This shaft carries a toy drone's rotor at its top and a plastic gear wheel lower down, between two bronze bushes.

- Datum: the motor's axis, which crosses the shaft at z = 0; z points to the rotor.
- Bushes, with 1.54 bores: the lower from z = −5.4 to −3.4, the upper from 6.9 to 8.9.
- Gear wheel: 1.44 bore, pressed on from above. It must stop with the foot of its bore at z = −2.93. Below that it has a recess, 2.7 across at its top, which opens at its back at z = −3.25. Its upper end, at z = 6.8, passes thrust toward the rotor to the upper bush.
- The upper bush is slid over the shaft after the wheel is on.
- Rotor: a blind plastic bore from z = 10.6 to 15.2, with 1.22 between its ribs, pushed on by hand.
- Up to 11,500 rpm and 4.9 mN m. Thrust is up to 0.46 N toward the rotor; in one drive, mounted upside down, it acts away from the rotor and must run on the lower bush.
- Damp grass must not rust it.
- 400,000 a year.

Thrust toward the gear end, and a stop for the wheel, ask for the same thing: a collar. It is 2.6 mm across, from z = −3.38 to −2.93. The wheel is pressed down to its upper face, and its lower face runs 0.02 mm above the lower bush.

At 400,000 a year the shaft is cold headed from 1.5 mm stainless wire. One blow points the ends and reduces the rotor's end, the next upsets the collar, and no metal is cut away.

Wheel and rotor both need a knurl to carry torque. A knurl on 1.5 mm at the top wouldn't pass the upper bush. So the rotor's end is only 1.3 mm from z = 10.2 up, and its knurl clears the 1.54 bore. At that knurl's roots, 1.25 mm across, peak torque stresses it by 16 × 4.9 / (π × 1.25³) = 13 MPa.

A smooth shaft would hold both by friction alone, against 4.9 / 0.75 = 6.5 N round the wheel's fit and 4.9 / 0.65 = 7.5 N round the rotor's, and that grip fades as the plastic creeps. So it has two straight knurls of 24 ridges, rolled on: for the wheel from z = −2.5 to 2, 1.56 mm over the crests and 1.45 mm at the roots, and for the rotor from z = 11 to 14.5, 1.36 mm over the crests and 1.25 mm at the roots. Even the roots are larger than the 1.44 and 1.22 that they meet, so the ridges bite to their full depth. On its way down, the wheel's bore passes the rotor's knurl with 0.08 mm to spare. The shaft stays smooth where the bushes run.

The shaft ends at z = 15.2, where the rotor's bore has its floor. Small points at both ends lead it into its fits.

The model, in CadQuery:

```python
"""Rotor shaft."""

import math

import cadquery as cq

SHAFT_D, SHAFT_FROM, SHAFT_POINT = 1.5, -5, 0.2
THRUST_D, THRUST_FROM, THRUST_TO = 2.6, -3.38, -2.93  # a steel collar: it stops the crown wheel and runs on the lower bush
STUB_D, STUB_FROM, SHAFT_TO = 1.3, 10.2, 15.2  # the rotor's end is thinner, so that its knurl clears the upper bush
KNURLS = ((SHAFT_D, -2.5, 2), (STUB_D, 11, 14.5))  # for the wheel and the rotor: diameter before rolling, from, to
RIDGES, KNURL_CREST, KNURL_ROOT = 24, 0.06, 0.05  # rolling adds the second to the diameter at the crests, and takes the third from it at the roots


def shaft_profile():
    """Radius and height, from one end of the axis round to the other."""
    r, stub = SHAFT_D / 2, STUB_D / 2
    return [(0, SHAFT_FROM), (r - SHAFT_POINT, SHAFT_FROM), (r, SHAFT_FROM + SHAFT_POINT), (r, THRUST_FROM), (THRUST_D / 2, THRUST_FROM), (THRUST_D / 2, THRUST_TO), (r, THRUST_TO),
            (r, STUB_FROM - 0.4), (stub, STUB_FROM), (stub, SHAFT_TO - SHAFT_POINT), (stub - SHAFT_POINT, SHAFT_TO), (0, SHAFT_TO)]


def knurl_outline(d):
    """Crests and roots in turn, round the axis."""
    points = []
    for k in range(2 * RIDGES):
        r = (d - KNURL_ROOT if k % 2 else d + KNURL_CREST) / 2
        a = math.pi * k / RIDGES
        points.append((r * math.cos(a), r * math.sin(a)))
    return points


shaft = cq.Workplane("XZ").polyline(shaft_profile()).close().revolve(360, (0, 0), (0, 1))
for d, start, end in KNURLS:  # the ridges take the place of the smooth surface
    plane = cq.Workplane("XY", origin=(0, 0, start))
    shaft = shaft.cut(plane.circle(d).circle(d / 4).extrude(end - start))
    shaft = shaft.union(plane.polyline(knurl_outline(d)).close().extrude(end - start))

result = shaft
```
